The inner end of a drone's folding arm: it joins the arm tube to a hinge on the fuselage. Origin on the hinge axis; x runs along the arm, z up. In flight the arm is raised 8 degrees.

- Hinge: M4 screw, between cheeks 27.3 mm apart with a 0.3 mm friction washer on each side. Outboard of the upright face below, the cheeks reach only 5 mm past the hinge and 5 mm above it.
- Tube: 25 mm outside, axis at z 20, starting at x 3. Leads pass through it.
- In flight the root rests on an upright face 5 mm inboard of the hinge, reaching 31 mm above it. Rotor thrust: 25 N at x 327.
- A hand latch hooks over the root 37 to 40 mm above the hinge and 0.5 mm outboard. Its 3 mm sprung ball rides 2.3 mm inboard and must click at shut.
- Folded, it stops on a plate edge 7 to 9 mm below the hinge: 9 mm inboard at 98 degrees on two arms, 7 mm inboard at 86 degrees on the other four.
- 9,000 a year.

Thrust makes 25 × 0.327 = 8.2 N m, which presses the back face on its stop with at least 260 N. The back is therefore one flat face, leaning 8 degrees so that it stands upright in flight.

At 9,000 a year, glass-filled nylon is moulded along the tube's direction. The barrel's seat tapers from 25.6 mm at the mouth to about 25.1 mm at the floor: the floor centres the tube, and the gap holds glue. A rivet on each side at x 21 backs up the bond.

Below the barrel a gusset fills the width between the cheeks. Pockets from both ends leave ribs round the pivot and keep the walls even. Its heel, 9 mm below the hinge, meets the plate's edge when folded.

The latch's lug is 6 mm wide, with a ramp from each side and a groove for the ball. Pivot and rivet holes run across the draw, so they are drilled in a jig.

CAD program (FreeCAD, mm):

```python
"""Arm root."""

import FreeCAD as App
import Part
from FreeCAD import Vector
from math import atan2, copysign, cos, hypot, radians, sin, tan

STOP_R = 130  # the bracket's face, on which thrust presses the root
HEEL_R = 126
BRACKET_IN = 13.6
LUG_R, LUG_TOP = 135.5, 47.1
CLICK_BALL = 3
CLICK_DEPTH = 0.5
DRAFT = 1
PIVOT_R, PIVOT_Z = 135, 7
ARM_RISE = 8
TUBE_Z = 20
TUBE_D = 25
TUBE_FROM = 3
ROOT_L, ROOT_R, RIVET_X = 35, 14.9, 21


def turn(point, angle):
    """A point turned about the origin."""
    r, a = hypot(*point), atan2(point[1], point[0]) + radians(angle)
    return r * cos(a), r * sin(a)


def both_sides(half):
    """An outline from its half at +x."""
    return half + [(-p[0], *p[1:]) for p in reversed(half)]


def place(u, v, w, axis):
    """The point (u, v) of a section that lies at w along the axis."""
    return Vector(w, u, v) if axis == "X" else Vector(u, w, v)


def outline(corners, at, axis):
    """A wire through corners (u, v) or (u, v, radius), across the axis."""
    points = [place(c[0], c[1], at, axis) for c in corners]
    ends, edges = [], []
    for before, here, after, corner in zip(points[-1:] + points, points, points[1:] + points[:1], corners):
        if len(corner) == 2:
            ends.append([here])
            continue
        back, on = (before - here).normalize(), (after - here).normalize()
        radius, half = corner[2], back.getAngle(on) / 2
        middle = here + (back + on).normalize() * (radius / sin(half) - radius)
        ends.append([here + back * (radius / tan(half)), middle, here + on * (radius / tan(half))])
    for a, b in zip(ends, ends[1:] + ends[:1]):
        if len(a) == 3:
            edges.append(Part.Arc(*a).toShape())
        edges.append(Part.LineSegment(a[-1], b[0]).toShape())
    return Part.Wire(edges)


def oblong(u0, u1, v0, v1, radius=0):
    return [(u, v, radius) if radius else (u, v) for u, v in ((u0, v0), (u1, v0), (u1, v1), (u0, v1))]


def inset(corners, by):
    """The corners of an oblong moved in on every side, with their radii."""
    u_mid = sum(c[0] for c in corners) / 4
    v_mid = sum(c[1] for c in corners) / 4
    return [(c[0] - copysign(by, c[0] - u_mid), c[1] - copysign(by, c[1] - v_mid), *(r - by for r in c[2:])) for c in corners]


def prism(corners, start, end, axis="X", taper=0):
    """Extrudes an outline from start to end along an axis; with taper an oblong narrows toward the end."""
    foot = outline(corners, start, axis)
    if taper:
        top = inset(corners, abs(end - start) * tan(radians(taper)))
        return Part.makeLoft([foot, outline(top, end, axis)], True, True)
    return Part.Face(foot).extrude(place(0, 0, end - start, axis))


def rod(d, start, end, at=(0, 0), axis="X", taper=0):
    """A round boss from start to end along an axis; with taper it narrows toward the end."""
    length = abs(end - start)
    foot, way = place(*at, start, axis), place(0, 0, end - start, axis)
    if taper:
        return Part.makeCone(d / 2, d / 2 - length * tan(radians(taper)), length, foot, way)
    return Part.makeCylinder(d / 2, length, foot, way)


def lead_in(d, mouth, inward, at=(0, 0), axis="X", size=0.3):
    return rod(d + 2 * size, mouth, mouth + inward * (size + 0.2), at, axis, 45)


def on_arm(r, z):
    """A point of the fuselage, r from its upright axis and z above its lower plate, seen from the raised arm with the hinge as origin."""
    return turn((r - PIVOT_R, z - PIVOT_Z), -ARM_RISE)


ROOT_BACK = on_arm(STOP_R + 0.05, 60)
ROOT_HEEL = (PIVOT_Z + 1, HEEL_R - PIVOT_R)


def click_track():
    """What is taken off the lug's top: a ramp from each side, and the groove between them."""
    edge = (CLICK_DEPTH * (CLICK_BALL - CLICK_DEPTH)) ** 0.5
    track = prism(both_sides([(0.5, -0.8), (edge, 0), (1.7, 0), (4, -1.3), (4, 3)]), -8, 3)
    rise = App.Rotation(Vector(0, 1, 0), ARM_RISE)
    track.Placement = App.Placement(rise.multVec(Vector(0, 0, LUG_TOP - PIVOT_Z)), rise)
    return track


drilled = True

centre, half = (0, TUBE_Z), BRACKET_IN - 0.15
barrel = [(-ROOT_R, 7.5), (ROOT_R, 7.5), (ROOT_R, TUBE_Z + ROOT_R, ROOT_R - 0.2), (-ROOT_R, TUBE_Z + ROOT_R, ROOT_R - 0.2)]
root = prism(barrel, -6, ROOT_L, "X", 0.6)
root = root.cut(prism([(6, 7), (12, 12), (ROOT_L, 12.6), (ROOT_L, 7)], -16, 16, "Y"))  # the step in each flank
root = root.fuse(rod(2 * ROOT_R - 0.3, -6, ROOT_L, centre, "X", 0.6)).removeSplitter()
root = root.fuse(prism(oblong(-half, half, -10, 16), -6, ROOT_L, "X", 0.6)).removeSplitter()  # gusset
root = root.fuse(prism(oblong(-3, 3, 30, 40.5), -6, 8, "X", DRAFT)).removeSplitter()  # lug for the latch

cuts = [
    click_track(),
    prism([on_arm(LUG_R, 42.3), on_arm(LUG_R, 52), (12, 45), (12, 34.95)], -5, 5, "Y"),
    prism([(-12, 55), ROOT_BACK, (*on_arm(STOP_R + 0.05, 3.2), 4.9), ROOT_HEEL, (ROOT_HEEL[0] + 2, ROOT_HEEL[1] + 0.1), (ROOT_L + 1, 4.4), (ROOT_L + 1, -14), (-12, -14)], -16, 16, "Y"),
    prism(oblong(-8.5, 8.5, -14, -4.2), ROOT_L, -8, "X", DRAFT),
]
for y0, y1 in ((-10.2, -0.7), (0.7, 10.2)):  # ribbed pockets
    cuts.append(prism(oblong(y0, y1, -2.9, 0.7, 0.8), ROOT_L, 5, "X", DRAFT))
    cuts.append(prism(oblong(y0, y1, 2, 5.4, 0.8), ROOT_L, 5, "X", DRAFT))
for y0, y1 in ((-9.7, -1.5), (1.5, 9.7)):  # cored round the pivot
    cuts.append(prism(oblong(y0, y1, -2.9, 6.5, 0.8), -7, 2.6, "X", DRAFT))
for y in (-10.2, 10.2):
    cuts.append(rod(3.8, -7, 2.6, (y, 10.3), "X", DRAFT))
cuts.append(rod(TUBE_D + 0.62, ROOT_L, TUBE_FROM, centre, "X", 0.5))
cuts.append(lead_in(TUBE_D + 0.62, ROOT_L, -1, centre))
cuts.append(rod(20, TUBE_FROM, -6, centre, "X", DRAFT))
if drilled:
    cuts.append(rod(4.1, -16, 16, axis="Y"))
    cuts.append(rod(3.1, -16, 16, (RIVET_X, TUBE_Z), "Y"))
for tool in cuts:
    root = root.cut(tool)

result = root.removeSplitter()
Part.show(result)
```
